This is the upper deck of a racing quadcopter, on which the battery is strapped. It must lift off for service.

Positions from the aircraft's centre, y toward the tail:
- M3 posts below at (±13, -65), (±12.3, -28.5), (±14.5, 34), (±15.25, 41.5) and (±14, 65).
- Two upright camera plates at x = ±15, each with tabs 5 x 2 mm at y = -55.5 and -38.5 to be located here.
- The camera pivots at y = -47.5, 11.15 mm below this deck. Its 15 mm lens reaches 19 mm from the pivot and tilts up to 45 degrees.
- Two 20 mm battery straps, side by side, pass through near y = 8.5. The load presses down with 75 N.
- Propeller discs of 89 mm radius turn at this level about (±104.3, ±104.3).

Quantity: 3,000 a year, used outdoors.

The thickness is checked against the battery load. Spread over the 62.5 mm between the middle posts, 75 N gives 75 x 62.5 / 8 = 586 N mm. Across the rear window 21 mm of metal is left. At 2 mm thick that means about 42 MPa, against a yield near 275 MPa for 6061-T6.

The outline is 35 mm wide at the nose and 42 mm at the waist, and it stays nearly 6 mm outside the propeller discs. An 18 mm notch, open at the nose, lets the lens rise with 1.5 mm on each side. One 42 mm slot along each edge takes both straps.

The tab slots have 0.15 mm of play and small round reliefs in their corners, so that square tabs seat. Windows over the boards and tail take out weight.

Everything is a through cut in flat sheet, so one laser program makes the whole piece without tooling.

The model, in CadQuery:

```python
"""Top plate."""

import cadquery as cq

M3_CLEAR = 3.2
TOP_T = 2
SIDE_T = 2
NOSE_POST, CHEEK_POST, WAIST_POST, TAIL_POST = (13, -65), (12.3, -28.5), (14.5, 34), (14, 65)
STACK_PITCH = 30.5  # 30.5 x 30.5 board pattern
VTX_POST = (STACK_PITCH / 2, 41.5)
NOSE_EAR = [(9, -69.3, 3), (17.5, -69.3, 4.3)]
TOP_EDGE = [(9, -43, 1.5), *NOSE_EAR, (17.5, -26, 30), (19, -15.5, 2), (21, -13, 2), (21, 32, 1.5), (18.5, 33.5, 1.5), (18.5, 44, 5),
            (16.5, 47, 5), (16.5, 59.5, 4), (17.5, 62, 4), (17.5, 68.5, 3.5), (10, 68.5, 1), (10, 75.5, 2), (4.5, 75.5, 1), (3.2, 72, 0.8),
            (1.2, 72, 0.8), (0.6, 76.5, 0.5)]
TOP_WINDOW, TOP_WINDOW_YS = (17, 9.5, 2.5), (-12.8, 1.8)
TOP_CROSS_SLOT, TOP_CROSS_Y = (17, 2), -32.3
STRAP_SLOT, STRAP_AT = (42, 2), (16.3, 8.5)
TOP_PIN_D, TOP_PIN_X, TOP_PIN_YS = 2, 12, (-15.7, 8.5)
TOP_VENT, TOP_VENT_X, TOP_VENT_YS = (5, 1.7), 4, (15.5, 23)
TOP_DIAMOND = [(0, 28, 0.8), (5, 40.5, 1), (0, 49, 0.8), (-5, 40.5, 1)]
TOP_LEAF = [(10.8, 39.5, 0.8), (9.5, 51, 1.5), (1.2, 61.5, 0.8), (2.2, 50.5, 1.5)]
TOP_HOLE_D, TOP_HOLE_Y = 6, 65.5
TAB_L = 5
TAB_PLAY = 0.15
TAB_YS = (-55.5, -38.5)
SLOT_RELIEF = 0.25
SIDE_X = 15


def pair(*points):
    """Each point and its twin on the other side."""
    return [(side * x, y) for x, y in points for side in (1, -1)]


def whole(half):
    """A symmetric outline from its left half."""
    return half + [(-x, y, r) for x, y, r in reversed(half)]


def outline(corners):
    """A polygon with a radius at each corner."""
    points = [c[:2] for c in corners]
    sketch = cq.Sketch().polygon(points + points[:1])
    for x, y, r in corners:
        if r:
            sketch = sketch.reset().vertices(cq.selectors.NearestToPointSelector((x, y, 0))).fillet(r)
    return sketch.reset()


LONG_POSTS, SHORT_POSTS = pair(NOSE_POST, CHEEK_POST), pair(WAIST_POST, TAIL_POST)
TAB_SLOTS = pair(*[(SIDE_X, y) for y in TAB_YS])

tab_w, tab_h = SIDE_T + TAB_PLAY, TAB_L + TAB_PLAY
tab_corners = [(x + i * tab_w / 2, y + j * tab_h / 2) for x, y in TAB_SLOTS for i in (1, -1) for j in (1, -1)]

window_w, window_h, window_r = TOP_WINDOW
windows = (
    cq.Workplane("XY")
    .pushPoints([(0, y) for y in TOP_WINDOW_YS])
    .rect(window_w, window_h)
    .extrude(TOP_T)
    .edges("|Z")
    .fillet(window_r)
)

plate = (
    cq.Workplane("XY")
    .placeSketch(outline(whole(TOP_EDGE)))
    .extrude(TOP_T)
    .cut(windows)
)
for window in (TOP_DIAMOND, TOP_LEAF, [(-x, y, r) for x, y, r in reversed(TOP_LEAF)]):
    plate = plate.cut(cq.Workplane("XY").placeSketch(outline(window)).extrude(TOP_T))

plate = (
    plate
    .pushPoints([(0, TOP_CROSS_Y)])
    .slot2D(*TOP_CROSS_SLOT)
    .cutBlind(TOP_T)
    .pushPoints(pair(STRAP_AT))
    .slot2D(*STRAP_SLOT, 90)
    .cutBlind(TOP_T)
    .pushPoints(pair(*[(TOP_VENT_X, y) for y in TOP_VENT_YS]))
    .slot2D(*TOP_VENT, 90)
    .cutBlind(TOP_T)
    .pushPoints(TAB_SLOTS)
    .rect(tab_w, tab_h)
    .cutBlind(TOP_T)
    .pushPoints(tab_corners)
    .circle(SLOT_RELIEF)
    .cutBlind(TOP_T)
)

result = (
    plate
    .faces(">Z")
    .workplane(origin=(0, 0, 0))
    .pushPoints([*LONG_POSTS, *SHORT_POSTS, *pair(VTX_POST)])
    .hole(M3_CLEAR)
    .pushPoints(pair(*[(TOP_PIN_X, y) for y in TOP_PIN_YS]))
    .hole(TOP_PIN_D)
    .pushPoints([(0, TOP_HOLE_Y)])
    .hole(TOP_HOLE_D)
)
```
